A racing quadcopter needs a roof plate that ties its four posts together. Take the centre of the aircraft as datum, nose toward -y.

The posts are at (±12, -23.5) and (±10.5, 25.5). Their ends are 4.4 mm across, and an M3 screw enters each from above. Printed sleeves round the posts, up to 7.8 mm across, are held down by this plate.

A camera guard 17.8 mm wide rises through the plate's level ahead of y = -30. Behind, an antenna holder 17.6 mm wide is centred near y = 36. A small receiver and a video transmitter will be tied on with cable ties, and the antenna lead needs a tie near the tail. A cover with the same outline may sit on top and pass on a 50 N knock.

Yearly need: 300. Radio gear sits against it, so it shouldn't screen signals.

Because radio gear is tied to it, I want a plate that neither conducts nor screens: phenolic laminate, 2 mm, routed from sheet.

The outline starts from a 4 mm round about each post, which covers the sleeve below. Hollows join the rounds: 20 mm radius at the sides, leaving the plate 29 mm wide at its narrowest, 16 mm in front and 13 mm behind. The front hollow brings the edge back to y = -23.5 on the centre line, well clear of the camera guard. The rear one makes room for the antenna holder.

A window 16.8 x 29 mm would weaken the plate if left open, so two crossed strips 4.4 mm wide brace it. They also give cable ties something to go round. Corners are 1.1 mm rounds, which a small cutter can follow. Near the tail two slots, 4.2 x 2.3 mm and 6.4 mm apart, take the tie for the antenna lead. The screw holes are 3.2 mm.

The model, in OpenSCAD:

```openscad
// Top plate.

$fn = 96;

PLATE_T = 2;
FRONT_POST = [12, -23.5];
REAR_POST = [10.5, 25.5];
POSTS = [for (post = [FRONT_POST, REAR_POST], side = [1, -1]) [side * post.x, post.y]];
PLATE_HOLE_D = 3.2;  // ISO 273 close clearance on M3
LAND_R = 4;  // round each post
TOP_FRONT_R = 16;
TOP_REAR_R = 13;
TOP_FLARE_R = 20;
WINDOW_W = 16.8;
WINDOW_FRONT = -17.2;
WINDOW_REAR = 11.8;
WINDOW_CORNER_R = 1.1;
CROSS_Y = -1.4;
CROSS_W = 4.4;
CROSS_ANGLE = 28;
TIE_SLOT_PITCH = 6.4;
TIE_SLOT_Y = 20;
TIE_SLOT_L = 4.2;
TIE_SLOT_W = 2.3;
eps = 0.01;

// The distance along one axis between the centres of two touching rounds.
function reach(r, across) = sqrt((LAND_R + r) ^ 2 - across ^ 2);

// The plate's edge runs over the lands and these concave rounds.
module top_outline() {
    edge_x = REAR_POST.x + LAND_R;
    flare_x = edge_x + TOP_FLARE_R;
    flare_y = FRONT_POST.y + reach(TOP_FLARE_R, flare_x - FRONT_POST.x);
    front_y = FRONT_POST.y - reach(TOP_FRONT_R, FRONT_POST.x);
    rear_y = REAR_POST.y + reach(TOP_REAR_R, REAR_POST.x);
    side = [
        FRONT_POST,
        [flare_x, flare_y],
        [edge_x, flare_y],
        [edge_x, REAR_POST.y],
        REAR_POST
    ];

    difference() {
        polygon(concat(
            [[0, front_y]],
            side,
            [[0, rear_y]],
            [for (i = [len(side) - 1:-1:0]) [-side[i].x, side[i].y]]
        ));
        translate([0, front_y]) circle(TOP_FRONT_R, $fn = 360);
        translate([0, rear_y]) circle(TOP_REAR_R, $fn = 360);
        for (s = [1, -1])
            translate([s * flare_x, flare_y]) circle(TOP_FLARE_R, $fn = 360);
    }
    for (post = POSTS)
        translate(post) circle(LAND_R);
}

// Four triangles that leave an X, and two slots for the antenna lead's tie.
module top_windows() {
    offset(r = WINDOW_CORNER_R) offset(delta = -WINDOW_CORNER_R)
        difference() {
            translate([-WINDOW_W / 2, WINDOW_FRONT])
                square([WINDOW_W, WINDOW_REAR - WINDOW_FRONT]);
            for (side = [1, -1])
                translate([0, CROSS_Y]) rotate(side * CROSS_ANGLE)
                    square([CROSS_W, 2 * (WINDOW_REAR - WINDOW_FRONT)], center = true);
        }
    for (side = [1, -1])
        translate([side * TIE_SLOT_PITCH / 2, TIE_SLOT_Y])
            hull()
                for (end = [1, -1])
                    translate([0, end * (TIE_SLOT_L - TIE_SLOT_W) / 2])
                        circle(d = TIE_SLOT_W);
}

difference() {
    linear_extrude(PLATE_T) top_outline();
    translate([0, 0, -eps]) linear_extrude(PLATE_T + 2 * eps) {
        top_windows();
        for (post = POSTS)
            translate(post) circle(d = PLATE_HOLE_D);
    }
}
```
